Design the flap that covers a vehicle charging socket outdoors, facing 35° downward. Datum: socket axis on its seat, z outward, y toward the hinge; mm.

- Surrounding ring: bore radius 35, outside radius 50, top z = 18 falling to 15. Hinge notch and finger notch are each 20.6 wide; the hinge notch keeps this width only from y = 36 to 41, and flares to 44.6 at y = 27.5 and 42.6 at y = 52, so that the lid's shoulders can swing through. The hinge notch's floor at z = 3.7 is the opening stop, at 110°.
- Hinge: 3 mm pin at y = 38, z = 10.5. A spring 14.7 long and 9.1 across sits on it and closes with 71 N mm; one leg bears on the flap.
- Latch: a fixed bead in the ring with its edge at y = −33, z = 3.7, and a 10° ramp above. The spring alone must latch the flap.
- Socket: rim z = 13.5. A soft seal, bore radius 20.4 with a flat at 13.4, is glued under the flap.
- Shut stop: rubber at z = 2.

The open flap rests on the plug. Lifting takes one finger, 10 N at most. −20 to +50 °C; 20,000 a year.

The latch has to flex for years while the hinge stays stiff, so I mould the flap in PA6-GF30. The lid is 2.5 mm thick, and 2.1 mm in a shallow round dimple on its face.

The catch is an arm 0.85 mm thick and 12.4 mm long to its barb, which overlaps the bead by 0.5 mm. Passing it strains the root by 3 × 0.85 × 0.5/(2 × 12.4²) = 0.4%. It pushes back with little over 1 N, which the spring can overcome on the ramp. An 8 × 2.5 mm slot in the lid lets the mould form the barb without a slide.

Two curved skids beside the catch reach z = 2.0, and the catch only 2.3. The skids therefore take the shut stop and slide on the plug, and the catch stays clear.

Two knuckles, 2.5 mm wide, leave 15 mm for the spring. Behind the pin a 4.5 mm tail meets the notch floor at 110°. A 20 mm wide tab offers the finger an edge, and a low rib centres the seal.

CAD program (build123d, mm):

```python
"""Flap."""

from math import radians, tan
from build123d import *

WIDTH = 200
DRAFT, LEAST_DRAFT, SHUT_OFF = 1, 0.55, 3
RING_R, RING_BORE, RING_EDGE, RING_TOP, RING_WALL = 50, 35, 15, 18, 2.5
FLAP_R, FLAP_DIMPLE_R, TAB, TAB_R, TAIL = 34, 26.5, 20, 16, 4.5
ARROW = [(0, -37.5), (-2.5, -42.5), (2.5, -42.5)]
HINGE_Y = 38
HINGE_Z = 10.5
PIN = 3
CATCH_Y, SLOT_W, SLOT_H = -32, 8, 2.5
FLAP_BACK, KNUCKLE_R, KNUCKLE_W = RING_TOP - RING_WALL, 3.6, 2.5
GASKET = 2
CATCH_W, CATCH = 4.4, [(CATCH_Y + y, z) for y, z in ((0, FLAP_BACK), (-0.12, 4.55), (-1.5, 3.15), (-1.3, 2.3), (0.7, 2.3), (0.85, FLAP_BACK))]
SKID_R, SKID, SKID_RAMP = 33.2, 1.5, (-30, 0)
SPRING_WIRE = 1.1
SPRING_R = 4
LEG_Y = HINGE_Y - SPRING_R - SPRING_WIRE / 2
LIP_BORE = -5.5
LIP_ROOT = (-2, 14.3)
WELL_R = 25.9
WELL_FLAT = 18.9


def prism(sketch, z0, z1, draft=0):
    """The sketch from z0 to z1, narrowing toward z1 by the draft."""
    with BuildPart() as p:
        with BuildSketch(Plane.XY.offset(z0)):
            add(sketch)
        extrude(amount=z1 - z0)
        if draft:
            sides = [f for f in faces() if abs(f.normal_at().Z) < 0.5]
            add(p.part.solid().draft(sides, Plane((0, 0, z0), z_dir=(0, 0, z1 - z0)), draft), mode=Mode.REPLACE)
    return p.part


def plate(w, h, r, x=0, y=0):
    with BuildSketch() as s, Locations((x, y)):
        RectangleRounded(w, h, r) if r else Rectangle(w, h)
    return s.sketch


def posts(places, d, z0, z1, draft=0):
    """Round bosses or holes, d across at z0."""
    with BuildPart() as p:
        with BuildSketch(Plane.XZ):
            Polygon((0, z0), (d / 2, z0), (d / 2 - abs(z1 - z0) * tan(radians(draft)), z1), (0, z1), align=None)
        revolve(axis=Axis.Z)
    return [Pos(at) * p.part for at in places]


def across(sketch, width=WIDTH + 10):
    """A side view, drawn in (Y, Z), extruded across the product."""
    with BuildPart() as p:
        with BuildSketch(Plane.YZ):
            add(sketch)
        extrude(amount=width / 2, both=True)
    return p.part


def figure(*corners):
    with BuildSketch() as s:
        Polygon(*corners, align=None)
    return s.sketch


def well(grow=0):
    """The Type 2 outline: a circle with a flat on top."""
    with BuildSketch() as s:
        Circle(WELL_R + grow)
        with Locations((0, WELL_FLAT + grow)):
            Rectangle(80, 20, align=(Align.CENTER, Align.MIN), mode=Mode.SUBTRACT)
    return s.sketch


def turned(*corners):
    """A profile in (radius, Z), revolved."""
    with BuildPart() as p:
        with BuildSketch(Plane.XZ):
            Polygon(*corners, align=None)
        revolve(axis=Axis.Z)
    return p.part


def along_hinge(d, x0, x1, draft=0):
    return Pos(0, HINGE_Y, HINGE_Z) * Rot(Y=90) * posts([(0, 0)], d, x0, x1, draft)[0]


def catch_taper():
    return prism(plate(CATCH_W, 2 * SLOT_H, 0, y=CATCH_Y), FLAP_BACK, 0, SHUT_OFF)


back = FLAP_BACK
lid = turned((0, back), (RING_BORE, back), (RING_R, RING_EDGE - RING_WALL), (RING_R, RING_EDGE), (RING_BORE, RING_TOP), (0, RING_TOP))
with BuildPart() as knuckle:
    with BuildSketch(Plane.YZ):
        with Locations((HINGE_Y, HINGE_Z)):
            Circle(KNUCKLE_R)
        Polygon((HINGE_Y, HINGE_Z - 2), (HINGE_Y + KNUCKLE_R, HINGE_Z), (HINGE_Y + 4, back), (HINGE_Y - 15, back), align=None)
    extrude(amount=TAB, both=True)
with BuildPart() as skids:  # the open flap rides the plug on them
    add(turned((SKID_R - SKID, back), (SKID_R - SKID + 0.15, GASKET), (SKID_R - 0.15, GASKET), (SKID_R, back)))
    add(across(figure((SKID_RAMP[1], back), (-RING_R, back), (-RING_R, GASKET), (SKID_RAMP[0], GASKET))), mode=Mode.INTERSECT)
    add(prism(plate(SLOT_W + 0.4, 20, 0, y=CATCH_Y), back, 0, -DRAFT), mode=Mode.SUBTRACT)
with BuildPart() as p:
    add(lid)
    with BuildSketch():
        with Locations((0, TAB_R + 0.5 - RING_R)):
            Circle(TAB_R)
        Rectangle(TAB, 2 * RING_R, mode=Mode.INTERSECT)
        Circle(FLAP_R)
    extrude(amount=RING_TOP, mode=Mode.INTERSECT)
    add(Pos(Z=0.5) * lid & prism(figure(*ARROW), 0, RING_TOP + 1))
    add(prism(plate(TAB, 20, 0, y=HINGE_Y + TAIL - 10), back, RING_TOP))
    add(posts([(0, 0)], 2 * FLAP_DIMPLE_R, RING_TOP, RING_TOP - 0.4), mode=Mode.SUBTRACT)
    for side in (-1, 1):
        add(knuckle.part & prism(plate(KNUCKLE_W, 20, 0, side * (TAB - KNUCKLE_W) / 2, HINGE_Y), back, 0, LEAST_DRAFT))
    add(along_hinge(PIN + 0.2, -TAB, TAB), mode=Mode.SUBTRACT)
    add(prism(plate(TAB - KNUCKLE_W, 1.8, 0, y=LEG_Y - 0.9), back, back - 2.8))  # the spring's leg bears on it
    add(prism(well(LIP_BORE - 0.1) - well(LIP_BORE - 1.5), back, LIP_ROOT[1]))  # centres the seal
    add(skids.part)
    # The catch: a sprung arm whose barb is formed through the slot in the face.
    add(across(figure(*CATCH)) & catch_taper())
    add(prism(plate(SLOT_W, SLOT_H, 0, y=CATCH_Y - SLOT_H / 2), back, RING_TOP), mode=Mode.SUBTRACT)

result = p.part
```
